One ring between an actuator's rear housing and rear cap carries the rotor's tail bearing and the encoder board. Datum: its front joint face; the cap's joint is 7 mm behind.

- Both neighbours have 33.2 mm registers, the cap's 4.3 mm deep. Six M2.5 screws pass through on a 42 mm circle, in 2.5 mm radius lobes on a 40 mm rim. Spring pins, 1.5 × 5 mm, 1.7 mm across where free, 18.3 mm out: front at 90°, held in the housing; rear at 270°, held in this ring.
- Bearing, 24 × 5 mm, from 7.5 to 2.5 mm ahead; it must slide. A 25 N wave spring behind it ends 1 mm ahead.
- A 14.5 mm plug spins in the middle.
- Board, 30.4 mm, cut flat 6.5 mm out on the 0° side, at 5 mm behind; M2 screws 12.5 mm out at 120° and 240°.
- Power socket, 11 × 5 mm, upright 11 mm out at 0°, standing at 7 mm behind.
- That socket and a 3.2 × 2.3 mm plug arrive on their leads, at 0° and −55°, and must pass through.

We build 1,000 yearly.

Bearing seat and front spigot must be concentric, so both are turned in one set-up from 6061-T6 bar. The pocket, posts and openings are then milled.

The seat is 24.02 mm, 0.02 over the bearing, so the outer ring follows its spring. It is 6 mm deep in a 26.4 mm hub, which leaves 1.2 mm of wall, enough for a 25 N spring and the rotor's weight. An 18 mm bore clears the spinning plug.

Behind, a 31 mm pocket takes the board. Two posts carry it at 5 mm. Two taller ones have a 4 mm deep recess that holds the power socket by its ends. Inside corners have a 2.1 mm radius for the cutter.

The connectors pass through two openings just outside the hub: a slot of 11.4 × 5.4 mm at 0°, and a 4.5 mm hole at −55°, wider than the small plug's 3.9 mm diagonal. Both break through the spigot and rim; the rest of each still centres its neighbour.

The model, in build123d:

```python
"""Bearing bracket. The lobed ring between rear housing and cap: rear bearing on one side, encoder board on the other.

The motor's leads come with their connectors on; two ways let these through as the bracket goes on."""

import math
from build123d import *

LEAD_IN = ("C", 0.3)
PILOT_PLAY = 0.03  # off every spigot
FLOAT_PLAY = 0.02  # G7 round the rear bearing, whose outer ring slides under its spring
BODY_D = 40
LOBES = 6
SCREW_CIRCLE = 42
LOBE_R = 2.5
LOBE_BLEND = 3
BLANK_D = 47.6  # turned before the lobes are milled
SEAM_BREAK = 0.2
SMALL_SCREW = dict(d=2, pitch=0.4, head=3.8, key=1.5)  # ISO 4762 M2
CAP_SCREW_HOLE = 2.7
SMALL_TAP_DEPTH = 4
PIN_D = 1.5
PIN_L = 5
PIN_RADIUS = 18.3
PIN_SLIP_HOLE, PIN_SLIP_DEPTH = 1.8, 3  # takes the free end
HOUSING_PIN_ANGLE, BRACKET_PIN_ANGLE = 90, 270
BRACKET_L = 7
REGISTER_D = 33.2  # bore of the rear housing and the rear cap, which this ring's spigots enter
REAR_BEARING = dict(bore=15, outer=24, width=5, ball=2.5, balls=15)  # 6802
WAVE_SEAT_Z = -1  # from the bracket's front joint face
BRACKET_SPIGOT_L, BRACKET_HUB_D, BRACKET_HUB_L = 2.5, 26.4, 7
BRACKET_WEB, BRACKET_BORE, BRACKET_RIM_L = 2, 18, 4
POCKET_D, POCKET_BLEND, POST_W = 31, 2.1, 4.4
BOARD_POST_Z, BOARD_SCREW_RADIUS, BOARD_SCREW_ANGLES = 5, 12.5, (120, 240)
PAD_X, PAD_Y = 9, 6.8  # the two posts that carry the power socket
WAY_RADIUS, WAY_PLAY, SENSE_WAY_D = 13.3, 0.4, 4.5  # the ways for the motor's two connectors begin just outside the hub
THERMISTOR_ANGLE = -55
BRACKET_TOP = BRACKET_L + BRACKET_RIM_L
SOCKET_X = 11
POWER_W = 11
POWER_H = 5
POWER_SEAT_DEPTH = 4
POWER_PLAY = 0.2


def polar(radius, angle):
    return radius * math.cos(math.radians(angle)), radius * math.sin(math.radians(angle))


def half_section(corners):
    """Half of a turned section. A corner is (diameter, z), with ("C", size) or ("R", size) where it is chamfered or rounded."""
    with BuildSketch(Plane.XZ) as section:
        with BuildLine():
            Polyline(*[(d / 2, z) for d, z, *_ in corners], close=True)
        make_face()
        for d, z, (kind, size) in (corner for corner in corners if len(corner) == 3):
            (chamfer if kind == "C" else fillet)(section.vertices().sort_by_distance((d / 2, z, 0))[0], size)
    return section.sketch


def lobed_outline(z=0):
    with BuildSketch(Plane.XY.offset(z)) as outline:
        Circle(BODY_D / 2)
        with PolarLocations(SCREW_CIRCLE / 2, LOBES):
            Circle(LOBE_R)
        roots = [v for v in outline.vertices() if abs(math.hypot(v.X, v.Y) - BODY_D / 2) < 1e-4]
        fillet(roots, LOBE_BLEND)
    return outline.sketch


def blind_hole(d, depth, tap=None):
    """A drilled hole down from z = 0, with its 118 degree point. A tapped one is d wide to depth, and its core goes two pitches on."""
    core, bottom = (d - tap, depth + 2 * tap) if tap else (d, depth)
    thread = [(d, 0), (d, -depth), (core, -depth)] if tap else [(d, 0)]
    with BuildPart() as hole:
        revolve(half_section([(0, 0), *thread, (core, -bottom), (0, -bottom - 0.3 * core)]), Axis.Z)
    return hole.part


def seam_edge(part, z):
    """The lobed rim of the joint face at z."""
    return max(part.faces().filter_by(Plane.XY).filter_by_position(Axis.Z, z - 0.01, z + 0.01), key=lambda face: face.area).outer_wire().edges()


LOBE_SPOTS = [polar(SCREW_CIRCLE / 2, k * 360 / LOBES) for k in range(LOBES)]
HOUSING_PIN_SPOT = polar(PIN_RADIUS, HOUSING_PIN_ANGLE)
BRACKET_PIN_SPOT = polar(PIN_RADIUS, BRACKET_PIN_ANGLE)
BOARD_SCREW_SPOTS = [polar(BOARD_SCREW_RADIUS, angle) for angle in BOARD_SCREW_ANGLES]
POWER_WAY_SPOT = (WAY_RADIUS + (POWER_H + WAY_PLAY) / 2, 0)
SENSE_WAY_SPOT = polar(WAY_RADIUS + SENSE_WAY_D / 2, THERMISTOR_ANGLE)
SPIGOT_D = REGISTER_D - PILOT_PLAY
BRACKET_HUB = [
    (BRACKET_HUB_D, -BRACKET_HUB_L, LEAD_IN), (BRACKET_HUB_D, -BRACKET_SPIGOT_L),
    (SPIGOT_D, -BRACKET_SPIGOT_L, LEAD_IN), (SPIGOT_D, 0), (BLANK_D, 0),
]
BRACKET_RIM = [(BLANK_D, BRACKET_L), (SPIGOT_D, BRACKET_L), (SPIGOT_D, BRACKET_TOP, LEAD_IN)]
REAR_SEAT_D = REAR_BEARING["outer"] + FLOAT_PLAY
BRACKET_INSIDE = [(BRACKET_BORE, BRACKET_TOP), (BRACKET_BORE, WAVE_SEAT_Z), (REAR_SEAT_D, WAVE_SEAT_Z), (REAR_SEAT_D, -BRACKET_HUB_L, LEAD_IN)]
POWER_POSTS = [((PAD_X, side * PAD_Y), 0) for side in (1, -1)]
BOARD_POSTS = list(zip(BOARD_SCREW_SPOTS, BOARD_SCREW_ANGLES))


def bracket_pocket(posts, z):
    """Room for the board, its chips and the leads. Each post runs from its spot, at its angle, into the wall."""
    with BuildSketch(Plane.XY.offset(z)) as pocket:
        Circle(POCKET_D / 2)
        with Locations(*[Location((*spot, 0), angle) for spot, angle in posts]):
            Circle(POST_W / 2, mode=Mode.SUBTRACT)
            Rectangle(POCKET_D / 2, POST_W, align=(Align.MIN, Align.CENTER), mode=Mode.SUBTRACT)
        offset(amount=-POCKET_BLEND)
        offset(amount=POCKET_BLEND)  # rounds the inside corners for the cutter
    return pocket.sketch


def power_outline(oversize, z=0, spot=(SOCKET_X, 0)):
    with BuildSketch(Plane.XY.offset(z)) as outline:
        with Locations(spot):
            SlotOverall(POWER_W + oversize, POWER_H + oversize, rotation=90)
    return outline.sketch


tapped = blind_hole(SMALL_SCREW["d"], SMALL_TAP_DEPTH, SMALL_SCREW["pitch"])
pinned, slip = blind_hole(PIN_D, PIN_L / 2), blind_hole(PIN_SLIP_HOLE, PIN_SLIP_DEPTH)
with BuildPart() as bracket:
    revolve(half_section(BRACKET_HUB + BRACKET_RIM + BRACKET_INSIDE), Axis.Z)
    extrude(lobed_outline(), BRACKET_TOP, both=True, mode=Mode.INTERSECT)
    chamfer(seam_edge(bracket, BRACKET_L), SEAM_BREAK)
    extrude(bracket_pocket(POWER_POSTS, BOARD_POST_Z), BRACKET_TOP, dir=(0, 0, 1), mode=Mode.SUBTRACT)
    extrude(bracket_pocket(POWER_POSTS + BOARD_POSTS, BRACKET_WEB), BOARD_POST_Z - BRACKET_WEB, dir=(0, 0, 1), mode=Mode.SUBTRACT)
    extrude(power_outline(POWER_PLAY, BRACKET_TOP), -POWER_SEAT_DEPTH, mode=Mode.SUBTRACT)
    extrude(power_outline(WAY_PLAY, spot=POWER_WAY_SPOT), BRACKET_TOP, both=True, mode=Mode.SUBTRACT)
    with Locations(SENSE_WAY_SPOT):
        Hole(SENSE_WAY_D / 2)
    with Locations(*LOBE_SPOTS):
        Hole(CAP_SCREW_HOLE / 2)
    with Locations(*[(x, y, BOARD_POST_Z) for x, y in BOARD_SCREW_SPOTS]):
        add(tapped, mode=Mode.SUBTRACT)
    with Locations((*BRACKET_PIN_SPOT, BRACKET_L)):
        add(pinned, mode=Mode.SUBTRACT)
    with Locations(Location((*HOUSING_PIN_SPOT, 0), (180, 0, 0))):
        add(slip, mode=Mode.SUBTRACT)

result = bracket.part
```
